This housing encloses the holding brake of a 130 mm square servo motor and carries the encoder and its cap. From its front joint face, which meets a shield with a 119.96 x 3 mm spigot and a 1.5 mm sealing cord, the 96 mm brake reaches back 23.3 mm, and a 12 mm shaft runs on through the rear. The cap, with a 59 mm register, seats at 32 mm on four M3 screws on a 75 mm circle; the encoder's spring plate is screwed down at 35 mm, at (22.5, -9) from the axis and opposite. A connector with a 30.2 mm square flange and holes 23 mm apart sits 72 mm above the axis, at x = 17.5 and 16.5 mm back. Four M5 screws clamp the housing at (58.5, 35.5) and its quarter turns, and two M5 heads, 6.6 mm high, stand on the shield at (-60, 37) and opposite. IP65, 10,000 a year.

A cup with a boss on one side suits die casting in A380. The die opens along the axis, and a slide forms the connector's 25 mm passage.

The floor is 3.5 mm thick and begins at 28.5 mm. That is too thin for blind M3 threads, so four bosses reach forward to 24 mm, 0.7 mm behind the brake. The threads end inside them and do not leak.

At the rear a turned 58.96 mm spigot centres the cap. Two lugs inside it carry the encoder's plate at 35 mm. The shaft passes a 13 mm hole with 0.5 mm a side.

The shield's screw heads lie in two pockets, 9.5 mm deep and open to the side. The housing can therefore come off while those screws stay tight. Blind cores take metal out of the thick lobes. The front register, its seal recess and the joint face are turned.

The model, in FreeCAD:

```python
"""Brake housing."""

import math
import FreeCAD as App
import Part
from FreeCAD import Vector

SIDE = 130
HALF = SIDE / 2
NOTCH, NOTCH_WEB = 42, 8  # the corner notches clear the mounting bolts
EDGE_R, NOTCH_R = 2, 3
HOUSING_AT = 102
CAP_AT = 134
DRAFT, CORE_DRAFT = 0.8, 2  # outside and inside of the die castings
STOCK = 0.5  # on cast faces that are machined
CAST_EDGE, CAST_FILLET = 0.6, 1.5
REGISTER = 120
CAP_REGISTER = 59
SPIGOT, SPIGOT_PLAY = 3, 0.04
GLAND_WIDTH = 2.1
GLAND_DEPTH = 1.15
LEAD_IN = 0.3
MAIN_SCREW, SHIELD_SCREW = (58.5, 35.5), (-60, 37)  # one of each pinwheel of M5 screws
TIE_HOLE = 5.6
PITCH = {3: 0.5, 4: 0.7, 5: 0.8, 6: 1.0}
HOUSING_LENGTH, HOUSING_WALL = CAP_AT - HOUSING_AT, 3.5
BOSS_WIDTH, BOSS_TOP, BOSS_X, BRAKE_PLUG_AT = 30.5, 72, 17.5, 118.5
POCKET_DEPTH, POCKET_WIDTH, POCKET_DRAFT = 9.5, 10, 3  # for the heads of the shield screws; the die's halves shut on each other along their edges
LOBE_CORE, CORNER_CORE, HEAD_CORE = (60.3, 27.3, 6), (35.6, 57.5, 7.4), (-59.3, 36.3, 6.4)  # x, y and diameter of holes that core out the lobes
TAIL_HOLE, FLEXURE_WELL = 13, 55
CAP_PCD = 75
CAP_BOSS = 9
CAP_BOSS_AT = 126
SHELL_14 = dict(holes=23, passage=25)  # 7/8-20
PLUG_TAP = 6
CAP_TAP = 5.8
FLEXURE_LUG = 7
FLEXURE_EAR = (22.5, -9)
UP = Vector(0, 0, 1)


def lean(height, angle=CORE_DRAFT):
    return height * math.tan(math.radians(angle))


def turn(point, angle):
    c, s = math.cos(math.radians(angle)), math.sin(math.radians(angle))
    return (point[0] * c - point[1] * s, point[0] * s + point[1] * c, *point[2:])


def around(point, count, start=0):
    return [turn(point, start + 360 * k / count) for k in range(count)]


MAIN_HOLES = around(MAIN_SCREW, 4)
CAP_HOLES = around((CAP_PCD / 2, 0), 4, 45)
FLEXURE_EARS = around(FLEXURE_EAR, 2)


def plug_holes(shell, x=0, y=0):
    return [(x + u, y + v) for u, v in around((shell["holes"] / 2, shell["holes"] / 2), 4)]


def outline(points, z, inset=0):
    """Edges at height z through counterclockwise corners (x, y) or (x, y, radius), moved inward by inset."""
    corners = []
    for before, (x, y, *radius), after in zip(points[-1:] + points[:-1], points, points[1:] + points[:1]):
        a = Vector(x - before[0], y - before[1], 0).normalize()
        b = Vector(after[0] - x, after[1] - y, 0).normalize()
        corner = Vector(x, y, z) + (UP.cross(a) + UP.cross(b)) * (inset / (1 + a.dot(b)))
        if radius:
            side = math.copysign(1, a.cross(b).z)
            r = radius[0] - side * inset
            reach = r * math.tan(a.getAngle(b) / 2)
            start, end = corner - a * reach, corner + b * reach
            centre = start + UP.cross(a) * (side * r)
            corners.append((start, centre + (corner - centre).normalize() * r, end))
        else:
            corners.append((corner,))
    edges = []
    for corner, after in zip(corners, corners[1:] + corners[:1]):
        if len(corner) == 3:
            edges.append(Part.Arc(*corner).toShape())
        if (after[0] - corner[-1]).Length > 1e-6:
            edges.append(Part.makeLine(corner[-1], after[0]))
    return edges


def drafted(points, z, height, angle):
    """A prism on the outline at z, with its sides leaning inward by angle."""
    low, high = outline(points, z), outline(points, z + height, lean(height, angle))
    faces = [Part.Face(Part.Wire(low)), Part.Face(Part.Wire(high))]
    for e, f in zip(low, high):
        if isinstance(e.Curve, Part.Line):
            (a, b), (c, d) = [v.Point for v in e.Vertexes], [v.Point for v in f.Vertexes]
            faces.append(Part.Face(Part.makePolygon([a, b, d, c, a])))
        else:
            faces.append(Part.makeLoft([Part.Wire(e), Part.Wire(f)], False, True).Faces[0])
    return Part.Solid(Part.Shell(faces))


def revolved(points):
    """A round piece, from the corners (r, z) of half its section."""
    corners = [Vector(r, 0, z) for r, z in points]
    return Part.Face(Part.makePolygon(corners + corners[:1])).revolve(Vector(0, 0, 0), UP, 360)


def body_corners():
    quarter = [(HALF, NOTCH, EDGE_R), (NOTCH + NOTCH_WEB, NOTCH, NOTCH_R), (NOTCH, NOTCH + NOTCH_WEB, NOTCH_R), (NOTCH, HALF, EDGE_R)]
    return [turn(p, angle) for angle in range(0, 360, 90) for p in quarter]


def drill_depth(thread, depth):
    return depth + 1.5 * PITCH[thread]


def tapped_hole(thread, depth):
    """A blind thread, its core hole and the 140 degree drill point, from z = 0 downward."""
    core, bottom = (thread - PITCH[thread]) / 2, -drill_depth(thread, depth)
    return revolved([(0, 0), (thread / 2, 0), (thread / 2, -depth), (core, -depth), (core, bottom), (0, bottom - lean(core, 20))])


def spigot_cut(register, face, way):
    """What the lathe takes from a joint face, round a spigot that points along way, and from the spigot's end."""
    r, end = (register - SPIGOT_PLAY) / 2, face + way * SPIGOT
    beyond = end + way
    return revolved([(SIDE, face), (r, face), (r, end - way * LEAD_IN), (r - LEAD_IN, end), (0, end), (0, beyond), (SIDE, beyond)])


def gland(register, face, way):
    """Corners of the O-ring's recess at the mouth of a register; way points into the metal."""
    r, floor = register / 2, face + way * GLAND_DEPTH
    return [(r + GLAND_WIDTH, face), (r + GLAND_WIDTH, floor), (r + LEAD_IN, floor), (r, floor + way * LEAD_IN)]


def register_cut(register):
    """What the lathe takes from the open end of a cup: the joint face, the gland and the register."""
    depth = SPIGOT + 1
    return revolved([(0, -1), (SIDE, -1), (SIDE, 0), *gland(register, 0, 1), (register / 2, depth), (register / 2 - 2, depth + 2), (0, depth + 2)])


def core_pins(places, d, z, depth):
    """Tapered pins of the die, d across at z."""
    return [Part.makeCone(d / 2, d / 2 - lean(depth, 1.2), depth, Vector(x, y, z)) for x, y in places]


def head_pockets():
    """For the shield screws' heads, open to the side and to the notch."""
    x, y = SHIELD_SCREW[0] + POCKET_WIDTH / 2, SHIELD_SCREW[1] - POCKET_WIDTH / 2
    corners = [(x, y, POCKET_WIDTH / 2), (x, NOTCH + 1), (-HALF - 1, NOTCH + 1), (-HALF - 1, y)]
    return [drafted([turn(p, angle) for p in corners], -STOCK, POCKET_DEPTH + STOCK, POCKET_DRAFT) for angle in (0, 180)]


def passage(shell, x, z, seat):
    """The slide's core through a receptacle's seat."""
    r, reach = shell["passage"] / 2, 26
    return Part.makeCone(r - lean(reach), r + lean(reach), 2 * reach, Vector(x, seat - reach, z), Vector(0, 1, 0))


def housing_passage():
    return passage(SHELL_14, BOSS_X, BRAKE_PLUG_AT - HOUSING_AT, BOSS_TOP)


def housing_room():
    wall, floor, boss = REGISTER / 2 - STOCK, HOUSING_LENGTH - HOUSING_WALL, CAP_BOSS_AT - HOUSING_AT
    room = Part.makeCone(wall, wall - lean(floor, 1.5), floor + STOCK, Vector(0, 0, -STOCK))
    for x, y in CAP_HOLES:
        room = room.cut(Part.makeCone(CAP_BOSS / 2, CAP_BOSS / 2 + 0.3, floor - boss, Vector(x, y, boss)))
    # where the wall and bosses meet the floor
    return room.makeFillet(CAST_FILLET, [e for e in room.Edges if e.CenterOfMass.z > floor - 0.01])


def housing_cores():
    """Blind holes in the lobes, but for the one under the receptacle's boss; in the free corners; and behind the screw heads."""
    (x, y, d), depth = LOBE_CORE, HOUSING_LENGTH - HOUSING_WALL
    lobes = [p for p in around((x, y), 4) + around((x, -y), 4) if math.dist(p, (BOSS_X, HALF)) > BOSS_WIDTH / 2]
    return (core_pins(lobes, d, -STOCK, 4 * d)
            + core_pins(around(CORNER_CORE[:2], 2), CORNER_CORE[2], -STOCK, depth)
            + core_pins(around(HEAD_CORE[:2], 2), HEAD_CORE[2], POCKET_DEPTH, depth - POCKET_DEPTH))


def cast_brake_housing():
    length, ring_end = HOUSING_LENGTH + STOCK, HOUSING_LENGTH + SPIGOT + STOCK
    housing = drafted(body_corners(), -STOCK, length, DRAFT)

    # boss for the brake receptacle
    low, back = (BOSS_WIDTH + 1) / 2, BOSS_TOP - 20
    high = low - lean(length, DRAFT)
    corners = [Vector(BOSS_X - low, back, -STOCK), Vector(BOSS_X + low, back, -STOCK),
               Vector(BOSS_X + high, back, HOUSING_LENGTH), Vector(BOSS_X - high, back, HOUSING_LENGTH)]
    boss = Part.Face(Part.makePolygon(corners + corners[:1])).extrude(Vector(0, BOSS_TOP - back, 0))
    housing = housing.fuse(boss).removeSplitter()
    rim = [e for e in housing.Edges if e.CenterOfMass.z > HOUSING_LENGTH - 0.01 and e.CenterOfMass.y < BOSS_TOP - 0.01]
    housing = housing.makeFillet(CAST_EDGE, rim)

    # spigot for the cap; two lugs inside the spigot carry the encoder's flexure
    housing = housing.fuse(revolved([(FLEXURE_WELL / 2 - 0.2, HOUSING_LENGTH), (CAP_REGISTER / 2 + STOCK + 0.1, HOUSING_LENGTH),
                                     (CAP_REGISTER / 2 + STOCK, ring_end), (FLEXURE_WELL / 2, ring_end)]))
    for x, y in FLEXURE_EARS:
        r, inner, outer = FLEXURE_LUG / 2, math.hypot(x, y) - FLEXURE_LUG / 2, CAP_REGISTER / 2 - 1
        corners = [(inner, -r, r), (outer, -r), (outer, r), (inner, r, r)]
        angle = math.degrees(math.atan2(y, x))
        housing = housing.fuse(drafted([turn(p, angle) for p in corners], ring_end, HOUSING_LENGTH - ring_end, 2 * CORE_DRAFT))
    housing = housing.removeSplitter()

    ties = [Part.makeCone(TIE_HOLE / 2 + lean(length, 1), TIE_HOLE / 2, length, Vector(x, y, -STOCK)) for x, y in MAIN_HOLES]
    for core in [housing_room(), housing_passage(), *ties, *head_pockets(), *housing_cores()]:
        housing = housing.cut(core)
    return housing.removeSplitter()


housing = cast_brake_housing()
housing = housing.cut(register_cut(REGISTER))
housing = housing.cut(spigot_cut(CAP_REGISTER, HOUSING_LENGTH, 1))
housing = housing.cut(Part.makeCylinder(TAIL_HOLE / 2, SIDE, Vector(0, 0, -1)))
for x, y in FLEXURE_EARS:
    housing = housing.cut(Part.makeCylinder(3 / 2, SIDE, Vector(x, y, -1)))  # M3
for x, y in CAP_HOLES:
    housing = housing.cut(tapped_hole(3, CAP_TAP).translated(Vector(x, y, HOUSING_LENGTH)))
for x, z in plug_holes(SHELL_14, BOSS_X, BRAKE_PLUG_AT - HOUSING_AT):
    place = App.Placement(Vector(x, BOSS_TOP, z), App.Rotation(Vector(1, 0, 0), -90))
    housing = housing.cut(tapped_hole(3, PLUG_TAP).transformed(place.toMatrix()))

result = housing.removeSplitter()
Part.show(result)
```
